- Outer link of the middle finger of an artificial hand. Measure from the middle joint's axis: x to the tip, z toward the back of the finger.
- Reach: 48 to the end, to fill a stock glove.
- Inner link: a fork 9.6 wide between cheeks of 9.3 radius. It holds a fixed 3 mm pin that this piece turns on, from 0 to 74°.
- A steel link, 2 thick, bends it through a 2 x 8 pin at x = -4.1, z = 5.4. The link's lever about the joint falls from 6.2 straight to 4.4 fully bent.
- Load: 34 N at the very tip in a hard pinch, 50 N when the hand is forced open. Either may fall on this finger alone.
- 40 needed per year.

The hard spot is the small link pin. With the finger fully bent, 34 N x 48 / 4.4 gives 370 N there.

So the root is a tongue 9 wide, as wide as the fork allows with 0.3 a side, and the link runs in a 2.6 slot down its middle. The 8 mm pin then bears on 2.7 at each side, 10.8 mm² in all: 34 MPa. Forced open with 50 N it reaches 50 MPa, just above the 48 that PA12 bears, so that case must be tested.

PA12 is sintered because the rounded tip, side pockets and crossing slot come in one piece without tooling. The link pin's hole is reamed 1.95 to grip it; the joint's hole is 3.2, to turn freely. The side pockets have a 9.7 radius, 0.4 clear of the cheeks.

Toward its end the tip drops by 7 to the palm side, so that its pad meets the thumb, and it closes in a dome that won't pierce the glove.

The model, in CadQuery:

```python
"""Long fingertip."""

import math
import cadquery as cq


def polar(r, angle):
    return r * math.cos(math.radians(angle)), r * math.sin(math.radians(angle))


TONGUE_R = 9.3
TONGUE_W = 9
LINK_SLOT = 2.6
PIN_GRIP = 0.05  # printed holes are reamed so much smaller than their pins
TIP_LENGTH = {"Long": 48, "Medium": 44, "Short": 35}
TIP_DROP = 7
HORN = (6.8, 127)
LINK_HORN = polar(*HORN)


def slice_at(x, y0, y1, z0, z1, n, mid):
    """The outline across X at x: y0 to y1 wide at height mid, z0 to z1 high. n: 2 an ellipse, 3 full, 6 nearly square."""
    y, half, edges = (y0 + y1) / 2, (y1 - y0) / 2, []
    for high in (z1 - mid, z0 - mid):
        turns = [k * math.pi / 400 for k in range(401)]
        rise = [abs(math.sin(t)) ** (2 / n) if 0 < k < 400 else 0 for k, t in enumerate(turns)]
        fine = [cq.Vector(x, y + half * math.copysign(abs(math.cos(t)) ** (2 / n), math.cos(t)), mid + high * r) for t, r in zip(turns, rise)]
        run = [0]
        for a, b in zip(fine, fine[1:]):
            run.append(run[-1] + (b - a).Length)
        points = [fine[0]]
        for k in range(1, 12):
            s = run[-1] * k / 12
            i = max(j for j, length in enumerate(run) if length <= s)
            points.append(fine[i] + (fine[i + 1] - fine[i]) * ((s - run[i]) / (run[i + 1] - run[i])))
        points.append(fine[-1])
        ways = [cq.Vector(0, 0, way * high).normalized() * (run[-1] / 12) for way in (1, -1)]
        edges.append(cq.Edge.makeSpline(points, tangents=ways, parameters=list(range(13)), scale=False))
    return cq.Wire.assembleEdges(edges)


def rounded(s, depth, how):
    """Rows that close the end s over depth: a "dome", or a barrel about "y"."""
    x, y0, y1, z0, z1, n, mid = s
    y, out = (y0 + y1) / 2, []
    for f in (0.12, 0.2, 0.3, 0.4, 0.5, 0.6, 0.7, 0.8, 0.87, 0.93, 0.97, 0.99, 1):
        fy, fz = {"dome": (f, f), "y": (1, f)}[how]
        out.append((x + depth * (1 - math.sqrt(1 - f * f)), y + (y0 - y) * fy, y + (y1 - y) * fy, mid + (z0 - mid) * fz, mid + (z1 - mid) * fz, n, mid))
    return out


def even(rows):
    """Rows at even steps, on curves that pass through the given ones and never overshoot them: a loft through uneven sections bulges."""
    steps = [math.hypot(b[0] - a[0], max(abs(v - u) for u, v in zip(a[1:5], b[1:5]))) for a, b in zip(rows, rows[1:])]
    rates = [[(v - u) / h for u, v in zip(a, b)] for a, b, h in zip(rows, rows[1:], steps)]
    slopes = [rates[0], *([2 * p * q / (p + q) if p * q > 0 else 0 for p, q in zip(a, b)] for a, b in zip(rates, rates[1:])), rates[-1]]
    out, count = [], 26
    for i in range(count):
        s, k = i * sum(steps) / (count - 1), 0
        while k < len(steps) - 1 and s > steps[k]:
            s, k = s - steps[k], k + 1
        t, h = s / steps[k], steps[k]
        out.append([(1 + 2 * t) * (1 - t) ** 2 * a + t * (1 - t) ** 2 * h * p + t * t * (3 - 2 * t) * b + t * t * (t - 1) * h * q
                    for a, b, p, q in zip(rows[k], rows[k + 1], slopes[k], slopes[k + 1])])
    return out


def digit(rows):
    """A finger's or thumb's body, with a barrel at its root and a dome at its tip."""
    rows = [(*r, (r[3] + r[4]) / 2) for r in rows]
    rows = rounded(rows[0], -rows[0][0], "y") + rows[1:-1] + rounded(rows[-1], -8, "dome")[::-1]
    return cq.Workplane(obj=cq.Solid.makeLoft([slice_at(*r) for r in even(rows)]))


def pocket(radius):
    """The room of a finger joint, beside the tongue: round toward the back of the finger, straight toward the palm, and open at the root."""
    return (
        cq.Workplane("XZ")
        .workplane(offset=TONGUE_W / 2)
        .moveTo(radius, 0)
        .threePointArc(polar(radius, 35), polar(radius, 68))
        .lineTo(polar(radius, 68)[0], 15)
        .lineTo(-15, 15)
        .lineTo(-15, -15)
        .lineTo(radius, -15)
        .close()
        .extrude(10)
    )


def tip_rows(size):
    length, r = TIP_LENGTH[size], TONGUE_R
    return [(-r, -8.5, 8.5, -r, r, 3.4), (5, -8.5, 8.5, -r, r, 3.4), (length * 0.42, -8.3, 8.3, -9.5, 8, 2.5),
            (length - 14, -8, 8, -7.5 - TIP_DROP * 0.68, 7.5 - TIP_DROP * 0.68, 2.3), (length, -7.6, 7.6, -7 - TIP_DROP, 7 - TIP_DROP, 2.2)]


size = "Long"

r = TONGUE_R
room = pocket(r + 0.4)
link_slot = cq.Workplane("XY").box(14.5, LINK_SLOT, 24).translate((-4.75, 0, 0))
pivot = cq.Workplane("XZ").circle(3.2 / 2).extrude(12, both=True)
horn_hole = cq.Workplane("XZ").center(*LINK_HORN).circle((2 - PIN_GRIP) / 2).extrude(TONGUE_W / 2, both=True)

result = (
    digit(tip_rows(size))
    .cut(room)
    .cut(room.mirror("XZ"))
    .cut(link_slot)
    .cut(pivot)
    .cut(horn_hole)
)
```
